A hydraulic wrist actuator has a steel hub of 44 that turns 270° at up to 180°/s past a fixed stop, and this bar seals the line between them at 210 bar. It lies in the stop's groove, 4 wide with its floor 4.5 from the hub, on a rubber strip that is 3.1 deep when free and has to be squeezed by about a fifth. The end caps stand 30 apart, and oil must not get past the bar's ends. Twenty a year.

Rubber rubbing on the hub at this pressure would drag and wear, so something slippery has to slide while the rubber only pushes. Filled PTFE does that, without relying on a film of oil.

The thickness follows from the squeeze. In a groove 4.5 deep, a bar of 2 leaves 2.5 for the rubber, which is squeezed by 0.6, or 19%. The width is 3.9, so the bar is free to follow the hub but leaves only 0.1 in the groove. Its length is the full 30 between the caps.

The sliding face is milled flat. Across 3.9 mm a hub of 44 falls away by less than 0.1, and the soft bar beds in to that. A plain rectangular bar is quickly milled and has no wrong way round.

CAD program (CadQuery, mm):

```python
"""Roll stop slipper."""

import cadquery as cq

RUN = 0.1
STOP_GROOVE = 4
SLIPPER = 2

# Roll vane
hub = 44
length = 30

slipper = (
    cq.Workplane("XY", origin=(hub / 2, 0, 0))
    .box(SLIPPER, STOP_GROOVE - RUN, length, centered=(False, True, True))
)

result = slipper
```
